A machine column stands on this pad, which gives it a flat seat on a welded base. Measured from the pad's centre, the column's foot has four M20 screws at ±285 mm across and ±140 mm along, two 16 mm dowels at ±285 mm across, and an opening of 400 x 170 mm centred 20 mm toward the base's end. Below are two channels whose outer faces are 640 mm apart; their flanges have clearance holes under the screws and dowels. A 6 mm deck adjoins the inner edge, and the foot must stand clear above it. The column brings 28 kN down, acting 220 mm inward of the centre, and a moment of up to 12,250 N m across the base. Before it is dowelled, the column is shifted in its screws' clearance until it is in line with the one at the base's other end. The yearly need is 160.

Because the load acts inward of the foot, the outer pair of screws is pulled. With the cross moment added, one screw sees about 5 + 11 = 16 kN. A thread 20 mm deep, one screw diameter, takes that in S235, so the pad is 20 mm thick and needs no nuts inside the base. Its top also stands 14 mm over the deck, so the foot is clear.

The plate is 640 x 350 mm, so its 350 mm sides lie over the channels' webs. It is laser-cut from 22 mm stock, with the foot's opening repeated in it. Welding would pull a finished face out of flat, so facing and tapping come after welding and stress relief. The dowel holes are reamed last, together with the foot's, once the column stands in line. Those in the pad are reamed 0.02 mm under size, so the dowels stay in the pad when the column is lifted off.

The model, in build123d:

```python
"""Column pad."""

from build123d import *

def grid(dx, dy, nx=2, ny=2):
    return [((i - (nx - 1) / 2) * dx, (j - (ny - 1) / 2) * dy) for i in range(nx) for j in range(ny)]


DOWEL_D = 16
DOWEL_PRESS = 0.02  # the piece that keeps a dowel is reamed this much under size
BASE_L, BASE_W = 3800, 640
PAD_L, PAD_T = 350, 20
PAD_Y = (BASE_L - PAD_L) / 2
COLUMN_D = 250
COLUMN_Y = 1620
FOOT_SCREWS = grid(570, 280)
FOOT_DOWELS = grid(570, 0, 2, 1)
FOOT_OPENING = (400, 170)
FOOT_OPENING_Y = PAD_Y - COLUMN_Y - COLUMN_D / 2
OPENING_R = 20
thickness = PAD_T
screw_hole = 20
dowel_hole = DOWEL_D - DOWEL_PRESS

with BuildPart() as part:
    with BuildSketch():
        Rectangle(BASE_W, PAD_L)
        with Locations((0, FOOT_OPENING_Y)):
            RectangleRounded(*FOOT_OPENING, OPENING_R, mode=Mode.SUBTRACT)
    extrude(amount=thickness)
    with Locations(*FOOT_SCREWS):
        Hole(screw_hole / 2)
    with Locations(*FOOT_DOWELS):
        Hole(dowel_hole / 2)

result = part.part
```
